Please design the driven axle of a 16 g toy. Measure z along it from the toy's middle.

It turns at about 400 rpm in three plastic bearings with 1.6 holes, at z −6.1 to −4.8, −0.2 to 0.9 and 5.1 to 6.1. An acetal pinion with a 1.48 bore, 3.8 long, has to sit at z −4.65 to −0.85 and is pushed on from the negative end. It passes on up to 1.6 N mm. The wheels are 4 wide, with inner faces at z ±10.9. Their blind hubs are 2.9 deep and will be bored to suit the axle. They go on last, after the axle is in its bearings.

In a fall, allow 10 N on the middle of one wheel. Indoor use, 300,000 a year.

The 1.6 bearings call for 1.5 wire. In a fall the wheel's middle is 6.8 mm outside the nearest bearing: 10 × 6.8 / 0.331 = 205 MPa, which bolt steel carries.

Pinion and wheels need knurls to grip, but the wheels' knurls must first pass through pinion and bearings. So the ends are reduced to 1.3, and a knurl there goes freely through 1.48. Plain wire would press the pinion by only 0.02, which the tolerance of its bore can use up, and then nothing passes on the 1.6 N mm. So the axle has three straight rolled knurls. The pinion's is 1.56 over its crests, at z −2.8 to −1.2, and bites by 0.08. The wheels' are 1.36, at z ±11.4 to ±13.3, and bite by as much in a 1.28 bore. Each has 16 grooves, 0.09 deep.

A headed collar, 2.2 across and 0.5 long, ends the pinion's travel at z −0.85. Its other face, at −0.35, bears on the middle wall with 0.15 of play. At that volume the collar is upset from wire, with far less waste than turning from 2.2 bar. The axle is 27.6 long, so each end meets the floor of its wheel's hub, and both tips have lead-ins.

The model, in CadQuery:

```python
"""Wheel axle with its collar and knurls."""

import cadquery as cq

END_PLAY = 0.15  # at each end of a shaft
LEAD_IN = 0.25
SHAFT_D = 1.5
AXLE_END_D, AXLE_SEAT, AXLE_COLLAR_D, AXLE_COLLAR = 1.3, 2.9, 2.2, 0.5  # the ends' knurls pass through pinion and bearings
KNURLS = [(-13.3, 1.9, 1.36), (-2.8, 1.6, 1.56), (11.4, 1.9, 1.36)]  # wheel, pinion, wheel: start, length and diameter over the crests
KNURL_GROOVES, KNURL_DEPTH = 16, 0.09  # the grooves' metal makes the crests
WHEEL_WIDTH = 4.0
WHEEL_TRACK = 25.8
SPRING_JOINT = 0.9
PARTITION = 1.1
CEILING = SPRING_JOINT - PARTITION
COLLAR_PLANE = CEILING - END_PLAY - AXLE_COLLAR
WHEEL_INNER = (WHEEL_TRACK - WHEEL_WIDTH) / 2


def axle_profile():
    """Stepped down at both ends, with a collar for the pinion."""
    r, thin, collar, end = SHAFT_D / 2, AXLE_END_D / 2, AXLE_COLLAR_D / 2, WHEEL_INNER + AXLE_SEAT
    tip = [(r, WHEEL_INNER - 2 * LEAD_IN), (thin, WHEEL_INNER - LEAD_IN), (thin, end - LEAD_IN), (thin - LEAD_IN, end), (0, end)]
    middle = [(r, COLLAR_PLANE), (collar, COLLAR_PLANE), (collar, COLLAR_PLANE + AXLE_COLLAR), (r, COLLAR_PLANE + AXLE_COLLAR)]
    return [(x, -z) for x, z in reversed(tip)] + middle + tip


profile = axle_profile()

shaft = cq.Workplane("XZ").polyline(profile).close().revolve(360, (0, 0, 0), (0, 1, 0))
for start, length, crest_d in KNURLS:
    plane = cq.Workplane("XY", origin=(0, 0, start))
    crests = plane.circle(crest_d / 2).extrude(length)
    grooves = (  # square grooves, corner inward
        plane.polarArray(crest_d / 2, 0, 360, KNURL_GROOVES)
        .polygon(4, 2 * KNURL_DEPTH)
        .extrude(length)
    )
    shaft = shaft.union(crests).cut(grooves)

result = shaft
```
